Posts carry the clear hood of an assembly machine. One design serves all five places.

- Heights are from the deck on which the post stands. The roof lies on its upper end at 855 mm, held by one M8 screw on the post's axis.
- Rails with 40 mm square ends butt against it, with their middles at up to three heights: 95, 390 and 835 mm. Their faces are to lie flush with the post's, and their heights are set at assembly. Cast corner brackets with M6 screws hold them to the post, and the post's foot to the deck.
- Panes 4 mm thick slide in from below and are held along the post.
- Hinges, a door catch, a shelf, a console and a further pane are attached with M6 screws at places that vary.
- Load: a door of about 4.5 kg, its centre of mass 260 mm from the hinges, which are 530 mm apart. At the front, 250 N on the shelf, which reaches 240 mm out from the post's face and is also screwed to the lowest rail.
- 100 a year.

What this post needs most is freedom to attach things anywhere along it. A 40 x 40 mm aluminium slot profile gives that on all four sides: M6 nuts sit at any height in its 8 mm slots, and the same slots take the panes with clip strips. A steel tube would need its own drilled holes for each of the five places, and separate strips for the panes.

The load is small. The door makes 44 N x 260 mm = 11.4 N m, so each hinge pulls sideways with 22 N. The shelf makes more: 250 N in the middle of its depth, 140 mm from the post's axis, is 35 N m. Even if one post took all of it, the profile's section modulus of about 4900 mm³ would keep the stress at 7 N/mm², and its aluminium yields at about 170 N/mm².

The profile is bought anodised and sawn square to 855 mm, because it stands on its lower end and the roof lies on the upper one. The profile's 6.8 mm core is tapped M8, 18 mm deep, at the top for the roof's screw. No other machining is needed.

The model, in CadQuery:

```python
"""Post."""

import cadquery as cq

PROFILE, SLOT, SLOT_LIP, SLOT_DEPTH, CORE_D = 40, 8.2, 3.5, 13.2, 6.8
POST = 855
BOTH = (-1, 1)


def profile_section(width):
    """Outline and hollows of the 40 x 40 or 40 x 80 slot profile; width lies along y."""
    a, b = PROFILE / 2, width / 2
    cores = [0] if width == PROFILE else [-a, a]
    half = [(SLOT / 2, 0), (SLOT / 2, SLOT_LIP), (10.2, SLOT_LIP), (10.2, 8), (5, SLOT_DEPTH)]
    slot = [(-u, depth) for u, depth in half] + half[::-1]
    side = [(a - depth, y + u) for y in cores for u, depth in slot] + [(a, b - 2), (a - 0.6, b - 0.6), (a - 2, b)]
    side += [(-u, b - depth) for u, depth in slot] + [(2 - a, b), (0.6 - a, b - 0.6), (-a, b - 2)]
    voids = [[(i * x, j * (b - a + y)) for x, y in ((12.2, 12.2), (18, 12.2), (18, 17), (17, 18), (12.2, 18))] for i in BOTH for j in BOTH]
    if len(cores) > 1:
        quarter = [(17.8, 7.7), (10.5, 7.7), (4.5, 13.5)]
        upper = quarter + [(-x, y) for x, y in quarter[::-1]]
        voids.append(upper + [(-x, -y) for x, y in upper])
    return side + [(-x, -y) for x, y in side], voids, [(0, y) for y in cores]


length = POST
width = PROFILE
tap_depth = 18

rim, voids, cores = profile_section(width)
profile = cq.Workplane("XY").polyline(rim).close()
for void in voids:
    profile = profile.polyline(void).close()
profile = profile.pushPoints(cores).circle(CORE_D / 2).extrude(length)

result = (
    profile.faces(">Z")
    .workplane(origin=(0, 0, length))
    .pushPoints(cores)
    .hole(8, tap_depth)
)
```
